- A grip on a flush hatch in a robot's top. The hatch weighs about 0.4 kg and is lifted straight out by hand.
- It also shows which way round an instrument rack goes on: four studs with 15 mm heads, 12 high, stand in a rectangle, and this piece must differ from them. They take the rack's side loads. This piece stands midway between the two rear studs, 8 mm in front of their line.
- The hatch is 2 mm sheet with a 6.6 hole. There is free space below it, and an M6 lock nut, 7 high, can be fitted from underneath.
- Allow for a 50 N jerk upward.
- Visible, touched often, indoors.
- 30 a year.

Fingers need an edge to pull on, so I turn a mushroom: a 12 mm stem under an 18 mm head. That leaves a 3 mm ledge all round, with 12 mm of height beneath it. The head is wider than the studs' and stands 15 high, and it is well off the middle of their rectangle, so a rack with matching holes fits only one way.

It is one piece of 6061-T6 bar with its own M6 stud, 12 long. The first 2 mm are relieved to 4.6 diameter, so the shoulder seats flat on the hatch and the thread starts just below the sheet. The lock nut takes 7 of the remaining 10. A 50 N jerk makes 50 / 16.6 = 3 MPa in the relief.

A 4 mm hexagon socket in the top, broached over a drilled hole, holds the knob while the nut is tightened. It is painted black with the thread masked, which also tells it from the bare studs.

CAD program (OpenSCAD, mm):

```openscad
// Locating knob.

$fn = 96;

KNOB_STEM = 12;
KNOB_HEAD = 18;
KNOB_H = 15;
STUD_CAP = 3;
STUD_THREAD = 12;
STUD_RELIEF = 2;
STUD_SOCKET = 4;
SOCKET_FLATS = 4.05;
SOCKET_DEEP = 4;
SOCKET_DRILLED = 6;
eps = 0.01;

module hexagon(flats, high) {
    cylinder(h = high, r = flats / 2 / cos(30), $fn = 6);
}

// Blind hole down from the origin, with the drill's point.
module blind(d, depth) {
    r = d / 2;
    rotate_extrude()
        polygon([[0, eps], [0, -depth - r / tan(59)], [r, -depth], [r, eps]]);
}

function stud_profile(stem, head, high) =
    let (relief = 6 / 2 - 0.7)
    [
        [2.4, -STUD_THREAD],
        [3, 0.6 - STUD_THREAD],
        [3, -STUD_RELIEF],
        [relief, -STUD_RELIEF],
        [relief, 0],
        [stem / 2, 0],
        [stem / 2, high - STUD_CAP],
        [head / 2, high - STUD_CAP],
        [head / 2, high - 0.5],
        [head / 2 - 0.5, high]
    ];

stem = KNOB_STEM;
head = KNOB_HEAD;
high = KNOB_H;

difference() {
    rotate_extrude()
        polygon(concat([[0, -STUD_THREAD]], stud_profile(stem, head, high), [[0, high]]));
    translate([0, 0, high])
        blind(STUD_SOCKET, SOCKET_DRILLED);
    translate([0, 0, high - SOCKET_DEEP])
        hexagon(SOCKET_FLATS, SOCKET_DEEP + eps);
}
```
